Each push rod of a dish-pointing rig ends in a 16 mm steel ball on a 6 mm neck and a 10 mm shank, and this socket holds the ball on the moving carrier. With the ball's centre as datum, the socket sits in a slit clamp with a 22.02 mm bore, from 5 mm behind the centre to 5 mm ahead; the shank is passed through from the front and leaves at the back, tilting up to 30°, and a plug with an M18 × 1 thread and a 21 mm head then closes the front. The rod pulls backwards, with 420 N at worst, and the joint is greased, moves slowly and stays indoors. Four are wanted a year.

The pull is always backwards, so the cup behind the ball does the work and must be one solid piece. It is turned in C360 brass, which runs well against a greased steel ball.

The cup is 16.08 mm across. It closes to a 14.45 mm mouth, wide enough for the 10 mm shank to pass and too small for the ball. The band between mouth and ball has about 37 mm² facing the pull, so 420 N presses with 11 MPa. The mouth flares outward behind the lip, and the stud can tilt at least 35°.

A 27 × 4 mm flange rests on the front of the clamp and carries the pull, so nothing depends on friction in the slit. The plug's thread runs from the flange's face to 2 mm ahead of the centre. Outside and mouth are turned from the bar, then cup and thread from a collet.

CAD program (CadQuery, mm):

```python
"""Ball socket."""

import math
import cadquery as cq

EDGE = 0.5  # lead-ins and broken edges
BALL_PLAY = 0.08  # on the diameter; the rod's backward pull takes it up
FINE = 1  # pitch of the fine threads
LUG_T = 10
SOCKET_D, SOCKET_FLANGE_D, SOCKET_FLANGE_T = 22, 27, 4
SOCKET_THREAD, SOCKET_THREAD_Z, SOCKET_MOUTH = 18, 2, 64  # the mouth as an angle on the ball: the stud swings 37 degrees
STUD_BALL_D = 16


def polar_point(radius, angle):
    return radius * math.cos(math.radians(angle)), radius * math.sin(math.radians(angle))


def from_pole(radius, angle):
    return polar_point(radius, 90 - angle)


SOCKET_FRONT = LUG_T / 2 + SOCKET_FLANGE_T
CUP_R = (STUD_BALL_D + BALL_PLAY) / 2

lip_r, lip_z = from_pole(CUP_R, 180 - SOCKET_MOUTH)
core, back = (SOCKET_THREAD - FINE) / 2, -LUG_T / 2
socket = (
    cq.Workplane("XZ")
    .polyline([
        (lip_r + lip_z - back, back),
        (SOCKET_D / 2 - EDGE, back),
        (SOCKET_D / 2, back + EDGE),
        (SOCKET_D / 2, LUG_T / 2),
        (SOCKET_FLANGE_D / 2, LUG_T / 2),
        (SOCKET_FLANGE_D / 2, SOCKET_FRONT - EDGE),
        (SOCKET_FLANGE_D / 2 - EDGE, SOCKET_FRONT),
        (SOCKET_THREAD / 2, SOCKET_FRONT),
        (SOCKET_THREAD / 2, SOCKET_THREAD_Z),
        (core, SOCKET_THREAD_Z),
        (core, 0),
        (lip_r - EDGE, 0),
        (lip_r - EDGE, lip_z + EDGE),
    ])
    .close()
    .revolve(360, (0, 0), (0, 1))
    .cut(cq.Workplane("XY").sphere(CUP_R))
)

result = socket
```
